Robot levelling rods end in eyes with spherical bearings. Each eye is held to the side of a lever by one pin, fitted from the open side.

Levels in mm along the pin, from the bearing's centre toward the lever:
- Bearing inner ring: bore 12, from −5 to 5, 15 across at its faces.
- Rod eye: 18 wide, with an opening of 19.5 on the open side; it tilts 2° either way.
- Steel bush, 16 outside and 12 inside, from 5 to 19, pressed into the lever, whose face is at 11.
- M10 thread in the lever from 19, 14 deep.
- The inner ring must be clamped, and the eye must stay on even if its bearing fails.
- Worst rod force: 7.5 kN across the pin at 0.
- Four a robot, 1,600 a year.

The pin works as a cantilever: 7.5 kN acts 11 mm outside the lever, which makes 83 N m. There pin and bush bend together like a 16 mm bar, and the pin sees about 155 MPa. Where ring and bush meet it bends alone, with 7.5 × 5 = 37.5 N m and about 220 MPa. Turned 42CrMo4 carries that easily and leaves strength for the crash loads I can't fix exactly.

The shank is 11.98 mm and slides through bearing and bush. A 15 mm neck presses on the inner ring, which in turn presses the bush against the lever as the M10 thread is tightened. The thread engages 12 mm.

The head is 26 mm across, wider than the eye's 19.5 mm opening, so the rod can't slip off. It stands 0.5 mm from the eye; a 2° tilt takes up 0.45 mm of that at its rim. A 6 mm hexagon socket keeps the head only 3 mm thick.

CAD program (CadQuery, mm):

```python
"""Rod pin."""

import math
import cadquery as cq

LEAD = 0.5  # lead-in chamfers
PIN_FACE = 11
EYE_W = 18
EYE_BEARING = (12, 22, 10, 7)
BUSH_SEAT = 8
PIN_HEAD = 26
PIN_THREAD = 10
PIN_END = 31

BALL_FACE = EYE_BEARING[2] / 2
PIN_NECK, PIN_SHANK, PIN_TOP, PIN_HEX, PIN_HEX_DEPTH = -EYE_W / 2 - 0.5, PIN_FACE + BUSH_SEAT - 4, -EYE_W / 2 - 3.5, 6, 5
PIN_SECTION = [(PIN_HEAD - 2, PIN_TOP), (PIN_HEAD, PIN_TOP + 1), (PIN_HEAD, PIN_NECK), (15, PIN_NECK), (15, -BALL_FACE), (EYE_BEARING[0] - 0.02, -BALL_FACE), (EYE_BEARING[0] - 0.02, PIN_SHANK - LEAD), (EYE_BEARING[0] - 1, PIN_SHANK),
               (7.8, PIN_SHANK), (7.8, PIN_SHANK + 3), (PIN_THREAD, PIN_SHANK + 3), (PIN_THREAD, PIN_END - 1.1), (7.8, PIN_END)]


def solid_of(outside):
    """Revolves a section about z, given in diameters and levels."""
    profile = [(0, outside[0][1]), *outside, (0, outside[-1][1])]
    return (
        cq.Workplane("XZ")
        .polyline([(d / 2, z) for d, z in profile])
        .close()
        .revolve(360, (0, 0, 0), (0, 1, 0))
    )


head = cq.Workplane("XY", origin=(0, 0, PIN_TOP))
pin = (
    solid_of(PIN_SECTION)
    .cut(head.polygon(6, 2 * PIN_HEX / math.sqrt(3)).extrude(PIN_HEX_DEPTH))
    .cut(head.circle(PIN_HEX / 2).extrude(PIN_HEX_DEPTH + 2))
)

result = pin
```
